- Floor and front wall of a mower's electrical box; it also ties the frame's two side plates together, 590 mm apart inside and, at the wall, ending at height 335.
- Datum: centre line x, y forward, z up from the ground. Floor top at z 160; the wall's rear face at y -199, top at z 483 under a foam seal.
- Two batteries, 181 x 77 x 167 mm and 6 kg each, side by side from y -385; strap screws M6 at (±196, -325).
- On the floor, M4: 164 x 72 pattern at (-105, -251); pairs along y, 68 apart at (28, -251) and 76 apart at (165, -251).
- On the wall (x, z), M4 pairs along x: 76 apart at (150, 420) and (-140, 440), 52 apart at (80, 305). Circuit board on a 140 x 80 pattern at (0, 420); 6 mm aerial through (-160, 440).
- Cable glands: M16 at x 140, -95, -125, -155, -270 (z 300) and (-210, 455); M20 at (250, 440).
- A fan blows in through a 74 mm opening; its air must leave past gearboxes at x ±207 to 295.
- Rain gets in. 300 a year.

Floor, wall and cross member can be one sheet: 2 mm S235, laser-cut and folded twice. The bends stiffen the floor between the side plates, and leave no seam between floor and wall for water to find.

The rear edge turns up 56 mm above the floor, and the batteries stand against it. The wall is 590 mm wide between the side plates and widens to 595 above them, which closes the corner there to a gap of 1.5 mm a side, as the box's sides are 598 mm apart inside.

The screws of the units and the strap go into clinch nuts, since nobody can hold a nut behind the wall once the machine is built. The board gets pressed-in standoffs.

Ten slots of 64 x 8 mm sit in the wall, in front of the gearboxes. Together they open about 50 cm², more than the fan's 43 cm², so they don't throttle it. Four 8 mm holes near the floor's sides drain what gets in.

CAD program (FreeCAD, mm):

```python
"""Tray."""

import FreeCAD as App
import Part
from FreeCAD import Vector

SIDES = (1, -1)  # right, left
CLINCH_HOLE = {4: 5.4, 5: 6.4, 6: 8.7}  # self-clinching nuts
STANDOFF_HOLE = 4.2  # self-clinching standoff M3
FRAME_X, PLATE_T = 298, 3
INNER_X = FRAME_X - PLATE_T
FRAME_TOP = 335
TRAY_T, TRAY_Z, TRAY_REAR, TRAY_LIP = 2, 160, -387, 216
BULKHEAD_Y, BULKHEAD_TOP = -197, 483
WALL_Y = BULKHEAD_Y - TRAY_T
ACTUATOR_X = -210
BATTERY = (181, 77, 167)
BATTERY_Y = TRAY_REAR + TRAY_T + BATTERY[1] / 2
CLAMP_W = 30
CLAMP_X, CLAMP_Y = BATTERY[0] + 15, BATTERY_Y + BATTERY[1] / 2 - TRAY_T - CLAMP_W / 2
UNITS_Y, DRAIN_D, DRAINS_Y = -251, 8, (-224, -372)
AIR_SLOT, AIR_SLOTS = (64, 8), [(s * 245, z) for s in SIDES for z in range(200, 280, 16)]  # the fan's air leaves past the reducers
DRIVER_AT, DRIVER_HOLES = (-105, UNITS_Y), [(s * 82, t * 36) for s in SIDES for t in SIDES]
CONTACTOR_AT, FUSE_AT = (28, UNITS_Y), (165, UNITS_Y)
BREAKERS_AT = (80, 305)
CONTACTOR_HOLES, RAIL_HOLES, FUSE_HOLES = [(0, 34), (0, -34)], [(26, 0), (-26, 0)], [(0, 38), (0, -38)]
BOARD_AT = (0, 420)
BOARD_HOLES = [(x, t * 40) for x in (-70, 70) for t in SIDES]
REGULATOR_AT, RECEIVER_AT, MODULE_HOLES = (150, 420), (-140, 440), [(38, 0), (-38, 0)]
AERIAL_AT, AERIAL_D = (-20, 0), 6
SMALL_GLAND, LARGE_GLAND, GLAND_Z = (16, 8, 19, 25), (20, 14, 24, 30), 300  # thread, largest cable, across flats, height
GLANDS = {"stop": (140, GLAND_Z), "starter": (-95, GLAND_Z), "earth": (-125, GLAND_Z), "engine": (-155, GLAND_Z), "lamps": (-270, GLAND_Z), "lift": (ACTUATOR_X, 455)}
GENERATOR_GLAND = (250, 440)  # above the generator's whole travel, so that its thick lead hangs in a wide loop


def folded(points, t, r=None):
    """The folded sheet, between the side plates. r is the inside radius."""
    r = r or t
    corners = [Vector(-INNER_X, y, z) for y, z in points]
    sheet = Part.Face(Part.makePolygon(corners + corners[:1])).extrude(Vector(2 * INNER_X, 0, 0))
    for z, radius in ((TRAY_Z, r), (under, r + t)):
        bends = [e for e in sheet.Edges if e.Length > INNER_X and abs(e.CenterOfMass.x) < 1e-6 and abs(e.CenterOfMass.z - z) < 1e-6]
        sheet = sheet.makeFillet(radius, bends)
    return sheet


def floor_holes(d, places):
    return [Part.makeCylinder(d / 2, TRAY_T, Vector(x, y, under)) for x, y in places]


def wall_holes(d, places):
    return [Part.makeCylinder(d / 2, TRAY_T, Vector(x, WALL_Y, z), Vector(0, 1, 0)) for x, z in places]


def slot(length, width, at):
    """A level slot through the bulkhead."""
    half, r = (length - width) / 2, width / 2

    def on(u, v):
        return Vector(at[0] + u, WALL_Y, at[1] + v)

    edges = [
        Part.LineSegment(on(-half, -r), on(half, -r)),
        Part.Arc(on(half, -r), on(half + r, 0), on(half, r)),
        Part.LineSegment(on(half, r), on(-half, r)),
        Part.Arc(on(-half, r), on(-half - r, 0), on(-half, -r)),
    ]
    return Part.Face(Part.Wire([e.toShape() for e in edges])).extrude(Vector(0, TRAY_T, 0))


def around(centre, places):
    return [(centre[0] + u, centre[1] + v) for u, v in places]


TRAY_SCREWS = around(DRIVER_AT, DRIVER_HOLES) + around(CONTACTOR_AT, CONTACTOR_HOLES) + around(FUSE_AT, FUSE_HOLES)
WALL_SCREWS = around(REGULATOR_AT, MODULE_HOLES) + around(RECEIVER_AT, MODULE_HOLES) + around(BREAKERS_AT, RAIL_HOLES)

under = TRAY_Z - TRAY_T
tray = folded([
    (TRAY_REAR, TRAY_LIP), (TRAY_REAR, under), (BULKHEAD_Y, under), (BULKHEAD_Y, BULKHEAD_TOP),
    (WALL_Y, BULKHEAD_TOP), (WALL_Y, TRAY_Z), (TRAY_REAR + TRAY_T, TRAY_Z), (TRAY_REAR + TRAY_T, TRAY_LIP),
], TRAY_T)
bulkhead = Part.makeBox(2 * FRAME_X - 1, TRAY_T, BULKHEAD_TOP - FRAME_TOP - 2, Vector(0.5 - FRAME_X, WALL_Y, FRAME_TOP + 2))
tray = tray.fuse(bulkhead).removeSplitter()

cuts = floor_holes(CLINCH_HOLE[4], TRAY_SCREWS)
cuts += floor_holes(DRAIN_D, [(s * (INNER_X - 12), y) for s in SIDES for y in DRAINS_Y])
cuts += [slot(*AIR_SLOT, at) for at in AIR_SLOTS]
cuts += floor_holes(CLINCH_HOLE[6], [(s * CLAMP_X, CLAMP_Y) for s in SIDES])
cuts += wall_holes(CLINCH_HOLE[4], WALL_SCREWS)
cuts += wall_holes(AERIAL_D + 1, around(RECEIVER_AT, [AERIAL_AT]))
cuts += wall_holes(STANDOFF_HOLE, around(BOARD_AT, BOARD_HOLES))
cuts += wall_holes(SMALL_GLAND[0] + 0.4, GLANDS.values())
cuts += wall_holes(LARGE_GLAND[0] + 0.4, [GENERATOR_GLAND])

result = tray.cut(cuts)
Part.show(result)
```
